- Lies between a drone's two battery packs and the sheet-metal tray that carries them.
- Packs: 96 x 196 x 66 mm and 1.9 kg each, side by side, in soft covers, with edges rounded to R10 along the sides and R5 at the ends. Straps pull them down, and they are changed many times a day.
- Tray: floor 195 x 202 mm inside its upturned lips, with 1.5 mm radius in the bends. Datum: the floor's centre.
- Two windows in the floor, 58 x 140 mm with R10 corners, centred at x = ±43.
- Four M4 button-head screws at (±84, ±74); heads 7.6 mm across and 2.2 high.
- Up to 4.7 times the packs' weight presses down, at full thrust with the spray tank empty, with constant vibration from six rotors.
- Dust, some spray, warm packs.
- 1,000 a year.

The screw heads must never touch a soft pack, so they set the thickness. 5 mm of foam stands 2.8 mm over the 2.2 mm heads, which sit in 12 mm holes.

The pad is 190 x 192 mm with R5 corners. It stays clear of the tray's bends, where it would ride up and come loose. Its windows repeat those of the floor, because foam over an opening carries nothing and would sag into it.

About 20,000 mm² is left, and the packs' flat undersides, inside their rounded edges, bear on about 12,000 mm² of it. The packs press with 3.8 kg x 9.81 x 4.7 = 175 N at most, or 0.015 N/mm². Two straps drawn to 100 N add 2 x 2 x 100 = 400 N, so the straps' pull matters more than the weight.

Together that is 575 N, or 0.048 N/mm², which would squash soft open-cell foam down to the screw heads. The pad is therefore cut from closed-cell EPDM foam that takes at least 0.06 N/mm² to squeeze by a quarter. It then gives less than 1.25 mm, and at least 1.5 mm stays over the heads.

Self-adhesive foam stays in the tray when the packs are pulled out. One steel-rule die cuts outline, windows and holes together, so they match the tray without trimming.

The model, in CadQuery:

```python
"""Battery pad."""

import cadquery as cq

PACK_PAD_T = 5
PAD_CORNER = 5
PAD_HOLE = 12
TRAY_SCREWS = [(x, y) for x in (-84, 84) for y in (-74, 74)]  # the pad's holes clear their heads


def block(x0, x1, y0, y1, z0, z1, corner):
    return (
        cq.Workplane("XY", origin=(x0, y0, z0))
        .box(x1 - x0, y1 - y0, z1 - z0, centered=False)
        .edges("|Z")
        .fillet(corner)
    )


TRAY_WINDOWS, WINDOW_CORNER = [(x - 29, x + 29, -70, 70) for x in (-43, 43)], 10

pad = block(-95, 95, -96, 96, 0, PACK_PAD_T, PAD_CORNER)
for window in TRAY_WINDOWS:
    pad = pad.cut(block(*window, 0, PACK_PAD_T, WINDOW_CORNER))
pad = pad.cut(
    cq.Workplane("XY").pushPoints(TRAY_SCREWS).circle(PAD_HOLE / 2).extrude(PACK_PAD_T)
)

result = pad
```
